A ball float keeps a pool cleaner upright, and half of the ball is already moulded on its arm as a PP cup. Close it. The cup is 45 mm across at its rim with a 1.8 mm wall, and a step inside the rim is 43.2 mm in diameter and 1.5 mm deep. This half must add at least 0.15 N of lift, stay dry inside at 2 m of depth for years, and bear 30 N when somebody picks the cleaner up by the ball. Nobody needs to open it. The yearly need is 50,000.

A float that leaks is useless, so the joint decides the design. PP welds to the PP cup and is lighter than water, and a round rim can be spun, so the cap is spin-welded.

It is a plain half sphere of 45 mm with a 1.8 mm wall, matching the cup so that both sides of the weld melt alike. It displaces 23.9 cm³ and weighs about 4.9 g, which leaves 0.19 N of lift.

A tongue, 0.8 mm thick and 1.4 mm long, enters the cup's step to centre the cap as it spins. It is 43.0 mm across, which leaves 0.1 mm of play all round. At 43.2 mm, the same as the step, it would have none and could bind before the rims melt evenly. The weld is the cup's flat rim outside the step, 0.9 mm wide and about 125 mm², so 30 N is only 0.24 MPa. At 2 m the water presses with 0.02 MPa, and the wall sees about 0.13 MPa. The mould is two plates parted at the rim.

CAD program (OpenSCAD, mm):

```openscad
// Float cap. Upper half of the ball, spin-welded to the cup; the 0.3 mm that melts is left off.

$fn = 180;

BALL_D = 45;
BALL_WALL = 1.8;
TONGUE_PLAY = 0.1;  // all round, so that the tongue spins freely in the cup's step
TONGUE_H = 1.4;

r = BALL_D / 2;
tongue = r - BALL_WALL / 2 - TONGUE_PLAY;
step = 360 / $fn;

rotate_extrude()
    polygon(concat(
        [for (a = [90 : -step : 0]) r * [cos(a), sin(a)]],
        [
            [tongue, 0],
            [tongue, -TONGUE_H],
            [r - BALL_WALL, -TONGUE_H]
        ],
        [for (a = [0 : step : 90]) (r - BALL_WALL) * [cos(a), sin(a)]]
    ));
```
